In a robot mop's washing dock, hot water comes through the rear wall of the bay and has to fall straight down into a gutter under the mop pad, without spraying the robot. We need 200,000 of these outlets a year. The wall is ABS, 3.5 mm thick, with a 6.1 mm hole; behind it a silicone hose of 4 mm bore and 6 mm outside brings water at up to 80 °C and 0.5 bar. Each dock has two outlets, which share a flow heater of 1000 W. The parked robot's tail stands about 10 mm in front of the wall and mustn't touch the outlet, and the joint to the wall must stay watertight for the dock's life.

The water has to turn through 90° within 10 mm, so the outlet is a small hood, 12 mm square and 8.7 mm deep overall. A bore of 2.4 mm runs in from the hose, narrows to 2 mm by its draft and ends in a slot of 5 x 1.4 mm that is open only at the bottom. The slot's 7 mm² is twice the area of the bore's end, so the water slows by half. That alone doesn't stop it squirting: the full 0.5 bar could drive it through the bore at up to 10 m/s, and out of the slot at nearly 5 m/s. The pump must therefore be held to the 4 ml/s that the heater can warm from 20 to 80 °C. Each outlet then gets 2 ml/s, which leaves the slot at 0.3 m/s and falls.

A 6 mm spigot centres the hood in the wall's hole. Behind it stands an 8 mm long nipple of 4.6 mm with a barb, which stretches the 4 mm hose.

It is injection moulded in PC-ABS, which stays stiffer than ABS at 80 °C and can still be welded to the ABS wall. The mould opens up and down, which frees the slot, and a slide forms the long bore. A solid hood would sink: even with a pocket 3 mm deep from below, the block round the bore would be 9 mm high and 6 mm deep, beside walls of 1.3 to 1.6 mm. So the hood is cut down to walls of about 1.5 mm: a plate 12 mm square and 1.6 mm thick against the dock's wall, a tube of 5.4 mm outside round the bore, and a box 8 mm wide round the slot, with its roof 1.5 mm thick. All of this comes free up and down.

The part in CadQuery (millimetres):

```python
"""Wash jet. A hood that turns the water down into the basin; z points into the bay, and y up."""

import cadquery as cq

DRAFT = 0.6
DOCK_NIPPLE = 4.6
JET_DEEP = 8.7


def along_y(start, way):
    """A workplane at y = start that faces up (way 1) or down (way -1), with its local y along z."""
    return cq.Workplane(cq.Plane(origin=(0, start, 0), xDir=(-way, 0, 0), normal=(0, way, 0)))


# A plate on the wall, a tube round the bore and a box round the slot: a solid block would sink
plate = along_y(0, -1).center(0, 0.8).rect(12, 1.6).extrude(6, taper=DRAFT)
plate = plate.union(along_y(0, 1).center(0, 0.8).rect(12, 1.6).extrude(6, taper=DRAFT))

tube = cq.Workplane("XY", origin=(0, 0, 1)).circle(5.4 / 2).extrude(JET_DEEP - 4.5)

hood = (
    cq.Sketch()
    .push([(0, JET_DEEP - 2.1)])
    .rect(8, 4.2)
    .reset()
    .vertices()
    .fillet(0.8)
)
box = along_y(0, -1).placeSketch(hood).extrude(6, taper=DRAFT)
box = box.union(along_y(0, 1).placeSketch(hood).extrude(3.5, taper=DRAFT))

slot = along_y(-6, 1).center(0, JET_DEEP - 2).rect(5, 1.4).extrude(8, taper=DRAFT)

collar = cq.Workplane("XY", origin=(0, 0, -3)).circle(6 / 2).extrude(3.5)

# Hose nipple from foot to tip, with a lead-in and a barb
foot, tip = -3, -11
root = DOCK_NIPPLE / 2 + (foot - tip - 3.6) * 0.013
barb = DOCK_NIPPLE / 2 + min(0.04 * DOCK_NIPPLE, 0.2)
nipple = (
    cq.Workplane("XZ")
    .polyline([
        (0, foot),
        (root, foot),
        (DOCK_NIPPLE / 2, tip + 3.6),
        (barb, tip + 3),
        (DOCK_NIPPLE / 2 - 0.2, tip),
        (0, tip),
    ])
    .close()
    .revolve(360, (0, 0, 0), (0, 1, 0))
)

bore = (
    cq.Workplane("XY", origin=(0, 0, tip))
    .circle(2.4 / 2)
    .extrude(JET_DEEP - 2 - tip, taper=DRAFT)
)

result = (
    plate.union(tube)
    .union(box)
    .cut(slot)
    .union(collar)
    .union(nipple)
    .cut(bore)
)
```
